This part turns the work in a belt-driven boring head at 4,000 rpm. Distances, in mm, run back from its nose face.

- Nose: fixtures need 95 across and six M10 on 76, true within 0.004. They cover its rim back to 15.5.
- Slinger: 20 to 45. Bearing pairs: bore 60 at 45 to 71, bore 50 at 341 to 373. Between them, a sleeve: bore 60 to 93, then 54.
- Slinger to 385; M50×1.5 nut to 399.
- Collar: 401 to 407. Shrunk aluminium pulley: bore 42, 407 to 469, key 12×8×50. M40×1.5 nut to 491.
- Inside: a 20 mm drawbar, guided at the tail by a bush 26×25, and a 38 mm pusher that draws back to 39. Air behind it must escape.
- Loads: belts 600 N at 446.5; cut 300 N, 126 ahead of the nose; 10 N m; 7 kN of tension.
- Coolant at the nose. 40 a year.

Accuracy at the nose rules this shaft. It is 42CrMo4, turned and gun drilled. Nose and journals are induction hardened, then all outer seats are ground in one holding, which keeps the nose within 0.002 mm of the journals.

The seats step down from 60 to 54, 50 and 42 mm, so every ring slides on from the tail and the bearing set is clamped against the 20 mm nose flange. Between the sleeve's two seats, the shaft is relieved to 53 mm. The pulley's seat is 42.05 mm, which gives 0.05 mm of interference.

A 22 mm bore leaves about 1 mm round the drawbar. It widens to 40 mm over the first 42 mm, so 3 mm remain behind the pusher. A 4 mm cross hole in the flange, half of it clear behind the fixture, lets the air out.

Clamping is no strain on it: at the tail nut, between thread root and bush seat, 7,000 N / 613 mm² = 11 MPa.

The part in FreeCAD (millimetres):

```python
"""Spindle: z = 0 at its nose face, with the tail toward -z. HOUSING_FRONT and the names in _X are places along the whole head, where the nose face lies at 201."""

import FreeCAD as App
import Part
from FreeCAD import Vector

EDGE = 0.5  # broken edge
LEAD = 1  # lead-in
ROOT_R = 0.5  # inside corners of hardened pieces
REGISTER = 0.01  # play of the spigots that centre the turning pieces on each other
SPINDLE_TIGHT = 0.003  # the spindle's bearings are picked by their marked bores to sit 0 to 0.004 tight, which keeps their preload
RELIEF_W, RELIEF_DEEP = 3, 1.2  # thread reliefs
FIXTURE_SCREW = (10, 80)
FRONT_BEARING = (60, 85, 13, 1, 7.9, 23)  # 71912: bore, outside, width, corner, ball, balls
REAR_BEARING = (50, 80, 16, 1, 8.7, 19)  # 7010
FRONT_BORE, _, FRONT_W = FRONT_BEARING[:3]
REAR_BORE, _, REAR_W = REAR_BEARING[:3]
HOUSING_FRONT = 163
FRONT_CAP_SPIGOT = 7
RING_RELIEF = 2
REAR_SLINGER_L = 12
SPACER_BORE = 54
SPACER_LAND = 20
FRONT_PAIR_X = HOUSING_FRONT - FRONT_CAP_SPIGOT - FRONT_W  # where the two bearings of a pair meet
FRONT_SHOULDER_X = FRONT_PAIR_X - FRONT_W
REAR_PAIR_X = -156
SPACER_X = REAR_PAIR_X + REAR_W
BEARING_NUT_X = REAR_PAIR_X - REAR_W - REAR_SLINGER_L
PULLEY_NUT = (40, 58, 52, 22)
PULLEY_X = -300.5
PULLEY_L = 94.5
PULLEY_BORE, PULLEY_TIGHT = 42, 0.05  # shrunk on at 120 C, and still tight at 60 C
COLLAR_T = 6
PULLEY_RECESS_L = 32.5
KEY_W = 12
KEY_H = 8
KEY_L = 50
KEY_IN_SHAFT = 5
KEY_X = -232
NOSE_X, NOSE_D, NOSE_T, NOSE_CIRCLE, NOSE_HOLES = 201, 95, 20, 76, 6
SPINDLE_L, SPINDLE_BORE, SPINDLE_WAIST_D = 494, 22, 53
PILOT_D, PILOT_L = 40, 42  # the pusher draws back into it
VENT_D, VENT_Z = 4, -15.5  # drilled right across, it lets the room behind the pusher breathe
GUIDE_BUSH = (20, 26, 25)


def half_section(*corners):
    """Half the section of a turned piece. A corner is (diameter, z); a third value chamfers it or, if negative, rounds it."""
    points = [Vector(d / 2, 0, z) for d, z, *_ in corners]
    edges = []
    first = last = None
    for k, (corner, point) in enumerate(zip(corners, points)):
        size = corner[2] if len(corner) == 3 else 0
        back = (points[k - 1] - point).normalize()
        ahead = (points[(k + 1) % len(points)] - point).normalize()
        # the chamfered and rounded corners are all square
        start, end = point + back * abs(size), point + ahead * abs(size)
        if last is None:
            first = start
        else:
            edges.append(Part.LineSegment(last, start).toShape())
        if size > 0:
            edges.append(Part.LineSegment(start, end).toShape())
        elif size < 0:
            centre = start + ahead * -size
            middle = centre + (back + ahead).normalize() * size
            edges.append(Part.Arc(start, middle, end).toShape())
        last = end
    edges.append(Part.LineSegment(last, first).toShape())
    return Part.Face(Part.Wire(edges))


def spaced(count, start=0):
    return [start + 360 * k / count for k in range(count)]


def on_circle(d, angles, z):
    """Places on a bolt circle."""
    return [App.Rotation(Vector(0, 0, 1), angle).multVec(Vector(d / 2, 0, z)) for angle in angles]


FRONT_SEAT_END = FRONT_SHOULDER_X - SPACER_LAND - NOSE_X  # steps along the spindle, from its nose
REAR_SEAT_START = SPACER_X + RING_RELIEF - NOSE_X
REAR_SEAT_END = BEARING_NUT_X + RING_RELIEF + RELIEF_W - NOSE_X
PULLEY_SEAT_START = PULLEY_X + PULLEY_L + COLLAR_T - NOSE_X
PULLEY_SEAT_END = PULLEY_X + PULLEY_RECESS_L + LEAD + RELIEF_W - NOSE_X
FRONT_JOURNAL_D, REAR_JOURNAL_D = FRONT_BORE + SPINDLE_TIGHT, REAR_BORE + SPINDLE_TIGHT
SPACER_SEAT_D, PULLEY_SEAT_D = SPACER_BORE - REGISTER, PULLEY_BORE + PULLEY_TIGHT
KEY_PLACE = Vector(0, PULLEY_BORE / 2 - KEY_IN_SHAFT, KEY_X - NOSE_X)

land, seat, tail = SPACER_SEAT_D, PULLEY_SEAT_D, PULLEY_NUT[0]
_, bush, bush_l = GUIDE_BUSH


def relief(d, z):
    return (d - 2 * RELIEF_DEEP, z, -ROOT_R), (d - 2 * RELIEF_DEEP, z - RELIEF_W, -ROOT_R), (d, z - RELIEF_W)


r, straight = KEY_W / 2, (KEY_L - KEY_W) / 2
a = KEY_PLACE + Vector(-r, 0, -straight)
b = KEY_PLACE + Vector(-r, 0, straight)
c = KEY_PLACE + Vector(r, 0, straight)
d = KEY_PLACE + Vector(r, 0, -straight)
slot = Part.Wire([
    Part.LineSegment(a, b).toShape(),
    Part.Arc(b, KEY_PLACE + Vector(0, 0, KEY_L / 2), c).toShape(),
    Part.LineSegment(c, d).toShape(),
    Part.Arc(d, KEY_PLACE + Vector(0, 0, -KEY_L / 2), a).toShape(),
])
keyway = Part.Face(slot).extrude(Vector(0, KEY_H, 0))
keyway = keyway.makeFillet(ROOT_R, [e for e in keyway.Edges if abs(e.CenterOfMass.y - KEY_PLACE.y) < 0.001])

spindle = half_section(
    (PILOT_D, 0, LEAD), (NOSE_D, 0, LEAD), (NOSE_D, -NOSE_T, EDGE), (FRONT_JOURNAL_D, -NOSE_T, -LEAD), (FRONT_JOURNAL_D, FRONT_SEAT_END, LEAD),
    (SPINDLE_WAIST_D, FRONT_SEAT_END, -LEAD), (SPINDLE_WAIST_D, REAR_SEAT_START + SPACER_LAND + RELIEF_W), (land, REAR_SEAT_START + SPACER_LAND),
    (land, REAR_SEAT_START, EDGE), (REAR_JOURNAL_D, REAR_SEAT_START, -LEAD), (REAR_JOURNAL_D, REAR_SEAT_END),
    *relief(REAR_BORE, REAR_SEAT_END), (REAR_BORE, PULLEY_SEAT_START, LEAD),  # M50 x 1.5
    (seat, PULLEY_SEAT_START, -LEAD), (seat, PULLEY_SEAT_END, EDGE),
    *relief(tail, PULLEY_SEAT_END), (tail, -SPINDLE_L, LEAD),  # M40 x 1.5
    (bush, -SPINDLE_L, EDGE), (bush, bush_l - SPINDLE_L, -ROOT_R), (SPINDLE_BORE, bush_l - SPINDLE_L),  # a bush steadies the drawbar in the tail
    (SPINDLE_BORE, -PILOT_L), (PILOT_D, -PILOT_L, -LEAD),
).revolve(Vector(0, 0, 0), Vector(0, 0, 1), 360)
for place in on_circle(NOSE_CIRCLE, spaced(NOSE_HOLES), -NOSE_T):
    spindle = spindle.cut(Part.makeCylinder(FIXTURE_SCREW[0] / 2, NOSE_T, place))
spindle = spindle.cut(Part.makeCylinder(VENT_D / 2, 2 * NOSE_D, Vector(0, -NOSE_D, VENT_Z), Vector(0, 1, 0)))
spindle = spindle.cut(keyway)

result = spindle
Part.show(result)
```
